In an electric gripper a steel rack carrier is moved along a stainless Tr8 × 1.5 screw, and this part is the thread between them. Zero is the underside of the carrier's 5.5 mm web. The web has a 10.5 mm bore, opened at the top to 13.2 mm for a depth of 1.5 mm. At the end of its travel the web's top meets a lid, whose 11 mm bore gives 4 mm more height. With the fingers closed, the web's underside lies 2.2 mm below the start of the screw's thread. Closing the fingers pulls the carrier downward with 290 N in normal work and 490 N at most, for five million grips. The carrier slides on its own guides, which may not lie exactly true to the screw. It is greased. Make 300 a year.

Sliding under load on stainless steel calls for phosphor bronze, turned and screw-cut from bar.

Length is what keeps the thread's pressure low, so I use the lid's bore too: 9.3 mm in all, of which 3.8 mm stands above the web. That makes 6.2 turns, but with the fingers closed the lowest 2.2 mm has no screw thread in it, and only 7.1 mm or 4.7 turns carry the pull. Each offers π/4 × (8² − 6.5²) = 17 mm², so the peak pressure is 490/(4.7 × 17) = 6.1 MPa.

The pull acts downward, so a flange 13 mm across and 1.5 mm thick sits in the web's recess and takes it in compression, flush with the top. The bond has only to stop the nut from turning and from lifting. The body is 10.44 mm, 0.06 mm under its bore. The nut is run down the screw into wet retaining compound, and the gap lets it settle on the screw's axis and not the carrier's.

The part in CadQuery (millimetres):

```python
"""Screw nut. It is bonded into the carrier while it sits on the screw, and so finds the screw's axis."""

import math
import cadquery as cq

LEAD_IN = 0.3  # on the lower end of the body
LEAD_D = 8
LEAD = 1.5
LEAD_CREST = 0.15
LEAD_ANGLE, LEAD_TIP = 30, 0.52  # the groove of screw and nut alike, and the width of its floor; that leaves 0.1 of end play
NUT_T = 5.5
NUT_H = 9.3
NUT_D = 10.5
NUT_GLUE = 0.06
NUT_FLANGE_D = 13
NUT_FLANGE_T = 1.5
NUT_SEAT = NUT_T - NUT_FLANGE_T
NUT_PROFILE = [(0, 0), ((NUT_D - NUT_GLUE) / 2 - LEAD_IN, 0), ((NUT_D - NUT_GLUE) / 2, LEAD_IN), ((NUT_D - NUT_GLUE) / 2, NUT_SEAT), (NUT_FLANGE_D / 2, NUT_SEAT), (NUT_FLANGE_D / 2, NUT_T),
               (NUT_D / 2, NUT_T), (NUT_D / 2, NUT_H), (0, NUT_H)]


def thread_groove(floor, mouth):
    """One right-handed turn of the trapezoidal groove, from +x at z = 0, between those diameters."""
    half = LEAD_TIP / 2 + abs(mouth - floor) / 2 * math.tan(math.radians(LEAD_ANGLE / 2))
    turn = cq.Workplane(obj=cq.Wire.makeHelix(LEAD, LEAD, floor / 2))
    return (
        cq.Workplane("XZ")
        .polyline([(floor / 2, -LEAD_TIP / 2), (mouth / 2, -half), (mouth / 2, half), (floor / 2, LEAD_TIP / 2)])
        .close()
        .sweep(turn, isFrenet=True)
    )


groove = thread_groove(LEAD_D + 2 * LEAD_CREST, LEAD_D - LEAD - LEAD_CREST)
nut = (
    cq.Workplane("XZ")
    .polyline(NUT_PROFILE)
    .close()
    .revolve(360, (0, 0, 0), (0, 1, 0))
    .cut(cq.Workplane("XY").circle((LEAD_D - LEAD) / 2).extrude(NUT_H))
)
for turn in range(-1, math.ceil(NUT_H / LEAD) + 1):
    nut = nut.cut(groove.translate((0, 0, turn * LEAD)))

result = nut
```
